- The face to which customers bolt grippers on a robot; tools are changed often.
- Front, to ISO 9409-1-40-4-M6: four M6 threads on a 40 mm circle, a 6 H7 dowel hole on the same circle, a 25 mm centring recess. More threads between the four are welcome.
- Behind it is an aluminium hub, 81 mm across, with a 58 mm bore. It has eight M4 threads on a 69 circle, the first at 22.5°. A 4 mm dowel stands 4 mm out of its face at radius 34.5, 0°.
- The tool face must lie 20 mm in front of the hub's face.
- Loads: 25 kg centred 100 mm ahead; peaks of 107 N m about the axis.
- Workshop air, splashes. 300 a year.

Frequent tool changes wear threads, so this piece is steel although the hub behind it is aluminium. It is turned from C45, then drilled and tapped. C45 rusts where it is splashed, so the outside is painted; the two joint faces, the spigot, the recess, the holes and the slot are kept free of paint, and the bare tool side is wiped with oil at each tool change. Seven M6 threads and the dowel hole share the 40 mm circle at 45° steps, which gives the standard's four and three more.

A spigot 3 mm high centres the flange in the hub's 58 mm bore. The hub's dowel enters a radial slot, 4.05 by 6.05 mm, not a round hole. It sets the angle only, and cannot fight the spigot over the centre.

Eight M4 screws hold it, their heads sunk 7 mm so that a tool can lie flat. At about 4 kN each and a friction of 0.15 they grip 8 × 4000 × 0.15 × 0.0345 = 166 N m, against the 107 N m peak. The dowel therefore carries no torque in service.

The part in CadQuery (millimetres):

```python
"""Tool flange. z = 0 is the wrist's centre: the hub's face lies at z = 145, and the tool face at z = 165 looks to +z."""

import math
import cadquery as cq

FLANGE_REACH = 165
LEAD_IN = 0.5  # chamfer at bores, spigots and shaft ends
PILOT_PLAY = 0.04
THREADS = {4: (0.7, 3.3, 4.5, 7, 3), 6: (1, 5, 6.6, 10, 5)}
DRILL_POINT = 140  # carbide drills on the machines
DOWEL_PLAY, DOWEL_TRAVEL = 0.05, 1  # of a dowel in its slot: across, and each way along the radius
FLANGE_D, FLANGE_T, HUB_BORE = 81, 20, 58
TOOL_CIRCLE, TOOL_RECESS, TOOL_DOWEL = 40, (25, 6), 6  # ISO 9409-1-40-4-M6, with three more threads between the standard's four
FLANGE_SEAT = FLANGE_REACH - FLANGE_T
SCREW_CIRCLE, SCREW_GRIP = 69, 13


def polar(r, angle):
    return r * math.cos(math.radians(angle)), r * math.sin(math.radians(angle))


def ring(d, count, start=0):
    """Places on a bolt circle."""
    return [polar(d / 2, start + 360 * k / count) for k in range(count)]


def turned(profile):
    """Revolves an outline of (radius, z) about the z axis."""
    return cq.Workplane("XZ").polyline(profile).close().revolve(360, (0, 0, 0), (0, 1, 0))


def drilled(d, depth, drill, drill_depth):
    """A threaded or reamed hole down from z = 0, with the drilled hole and its point below."""
    point = drill / 2 / math.tan(math.radians(DRILL_POINT / 2))
    return turned([
        (0, 0),
        (d / 2, 0),
        (d / 2, -depth),
        (drill / 2, -depth),
        (drill / 2, -drill_depth),
        (0, -drill_depth - point),
    ])


pilot_r, flange_r, recess_r = (HUB_BORE - PILOT_PLAY) / 2, FLANGE_D / 2, TOOL_RECESS[0] / 2
start = FLANGE_SEAT - 3
flange = turned([
    (0, start),
    (pilot_r - LEAD_IN, start),
    (pilot_r, start + LEAD_IN),
    (pilot_r, FLANGE_SEAT),
    (flange_r - LEAD_IN, FLANGE_SEAT),
    (flange_r, FLANGE_SEAT + LEAD_IN),
    (flange_r, FLANGE_REACH - LEAD_IN),
    (flange_r - LEAD_IN, FLANGE_REACH),
    (recess_r + LEAD_IN, FLANGE_REACH),
    (recess_r, FLANGE_REACH - LEAD_IN),
    (recess_r, FLANGE_REACH - TOOL_RECESS[1]),
    (0, FLANGE_REACH - TOOL_RECESS[1]),
])

# The mating piece takes a dowel in a radial slot: the pilot alone centres the joint, and the dowel only clocks it.
width = 4 + DOWEL_PLAY
length = width + 2 * DOWEL_TRAVEL
slot_x = SCREW_CIRCLE / 2
slot = cq.Workplane("XY", origin=(slot_x, 0, FLANGE_SEAT)).slot2D(length, width).extrude(6)
mouth = cq.selectors.BoxSelector(
    (slot_x - length / 2 - 0.1, -width / 2 - 0.1, FLANGE_SEAT - 0.1),
    (slot_x + length / 2 + 0.1, width / 2 + 0.1, FLANGE_SEAT + 0.1),
    boundingbox=True,
)
flange = flange.cut(slot).edges(mouth).chamfer(LEAD_IN)

# Socket cap screws, with counterbores under the heads
flange = (
    flange.copyWorkplane(cq.Workplane("XY", origin=(0, 0, FLANGE_REACH)))
    .pushPoints(ring(SCREW_CIRCLE, 8, 22.5))
    .cboreHole(THREADS[4][2], THREADS[4][3] + 1, FLANGE_T - SCREW_GRIP)
)

# Tool face: seven threads and a dowel hole
TOOL_SPOTS = ring(TOOL_CIRCLE, 8, 90)
thread = drilled(6, 12, THREADS[6][1], 12 + 3 * THREADS[6][0])
for x, y in TOOL_SPOTS[1:]:
    flange = flange.cut(thread.translate((x, y, FLANGE_REACH)))
dowel_hole = drilled(TOOL_DOWEL, 8, TOOL_DOWEL - 0.2, 8 + 2)
flange = flange.cut(dowel_hole.translate((*TOOL_SPOTS[0], FLANGE_REACH)))

result = flange
```
